Four flat arms of a racing quadcopter are clamped at their roots. This is the upper half of the clamp, and the circuit boards stand on it.

Datum: frame centre; arms at 45, 135, 225 and 315 degrees.

- Inner M3 screws come up from below on a 30.5 mm square and take nuts 5.5 mm across flats, or board spacers.
- Outer M3 screws at 46 mm radius run into press nuts with a knurled spigot, 4.2 mm across, 4.6 mm over the knurl's teeth and 1.5 mm long, entered from above.
- Arm roots are 14 mm wide and start 16.1 mm from the centre.
- A 100 N knock at a motor lifts one outer joint with 434 N.
- Keep it light: the whole frame may weigh 100 g.
- Outdoor use, 2,000 a year.

Clamping needs material along the diagonals and little elsewhere, so the plate is a cross. It is routed from 2 mm carbon-epoxy sheet, which is thicker than the 1.5 mm spigots, so they never bottom on an arm.

Each arm of the cross ends in a lobe of 6.3 mm radius round its outer hole, which leaves 4.2 mm of rim about the hole. The sides are hollowed to 48 mm across and blend into the lobes with 16 mm arcs, so there is no sharp corner where the lobes bend; strength at 434 N is to be tested. Four rounded triangular windows between the diagonals take out material that lies beside the arms' load path.

The outer holes are 4.2 mm and square-edged, because a chamfer would take away the edge that the knurl bites. The inner holes are 3.2 mm with a 0.3 mm lead-in underneath, where the screws enter. The plate is therefore cut underside up, in one set-up.

The model, in build123d:

```python
"""X plate."""

import math
from build123d import *

PLATE_T = 2  # sheet holds 0.2 either way, routed edges 0.1
ARM_ANGLES = (45, 135, 225, 315)
STACK = 30.5  # flight controller standard: M3 on a 30.5 mm square
INNER_BOLT_R = STACK / math.sqrt(2)
OUTER_BOLT_R = 46
BOLT_HOLE_D = 3.2  # 0.2 of clearance
LEAD_IN = 0.3  # chamfer on the side where a screw enters
SPIGOT_D = 4.2
CROSS_W = 48  # across the hollow sides
CROSS_FLAT, CROSS_R = 13, 16  # straight part of a side, and its blend into the lobes
LOBE_R = 6.3
WINDOW_FROM, WINDOW_TO, WINDOW_W, WINDOW_R = 5.2, 11.8, 11.2, 0.9


def polar(radius, angle):
    return (radius * math.cos(math.radians(angle)), radius * math.sin(math.radians(angle)))


INNER_BOLTS = [polar(INNER_BOLT_R, a) for a in ARM_ANGLES]
OUTER_BOLTS = [polar(OUTER_BOLT_R, a) for a in ARM_ANGLES]


def tangent_outline(rounds):
    """A face bounded by arcs (centre x, centre y, radius) and their tangents, anticlockwise; a negative radius is hollow."""
    spans = []
    for (x0, y0, r0), (x1, y1, r1) in zip(rounds, rounds[1:] + rounds[:1]):
        heading = math.atan2(y1 - y0, x1 - x0) - math.asin((r1 - r0) / math.hypot(x1 - x0, y1 - y0))
        along, out = Vector(math.cos(heading), math.sin(heading)), Vector(math.sin(heading), -math.cos(heading))
        spans.append((Vector(x0, y0) + out * r0, Vector(x1, y1) + out * r1, along))
    with BuildSketch(mode=Mode.PRIVATE) as face:
        with BuildLine():
            for (start, end, along), (following, _, _) in zip(spans, spans[1:] + spans[:1]):
                Line(start, end)
                TangentArc(end, following, tangent=along)
        make_face()
    return face.sketch


def triangle_window(point, base, width, point_r, corner_r):
    """A rounded triangle about the x axis, from its point to its base."""
    way = math.copysign(1, point - base)
    corners = [(base + way * corner_r, way * side * (width / 2 - corner_r), corner_r) for side in (1, -1)]
    return tangent_outline([(point - way * point_r, 0, point_r), *corners])


def bolt_holes(places, face):
    """M3 clearance holes with their lead-in on that face, in the part being built."""
    with Locations(*[Plane((x, y, face.origin.Z), z_dir=face.z_dir) for x, y in places]):
        CounterSinkHole(BOLT_HOLE_D / 2, BOLT_HOLE_D / 2 + LEAD_IN, counter_sink_angle=90)


UNDERSIDE = Plane(origin=(0, 0, 0), z_dir=(0, 0, -1))
LOBE_XY = polar(OUTER_BOLT_R, ARM_ANGLES[0])[0]
CROSS_SIDE = [
    (LOBE_XY, LOBE_XY, LOBE_R),
    (CROSS_FLAT / 2, CROSS_W / 2 + CROSS_R, -CROSS_R),
    (-CROSS_FLAT / 2, CROSS_W / 2 + CROSS_R, -CROSS_R),
    (-LOBE_XY, LOBE_XY, LOBE_R),
]

outline, side = [], CROSS_SIDE[:-1]
for _ in ARM_ANGLES:
    outline += side
    side = [(-y, x, r) for x, y, r in side]  # a quarter turn on
window = triangle_window(WINDOW_FROM, WINDOW_TO, WINDOW_W, WINDOW_R, WINDOW_R)
with BuildPart() as plate:
    extrude(tangent_outline(outline), PLATE_T)
    with BuildSketch():
        with PolarLocations(0, 4):
            add(window)
    extrude(amount=PLATE_T, mode=Mode.SUBTRACT)
    bolt_holes(INNER_BOLTS, UNDERSIDE)
    with Locations(*OUTER_BOLTS):  # square edged, for the press nuts' knurls to bite
        Hole(SPIGOT_D / 2)

result = plate.part
```
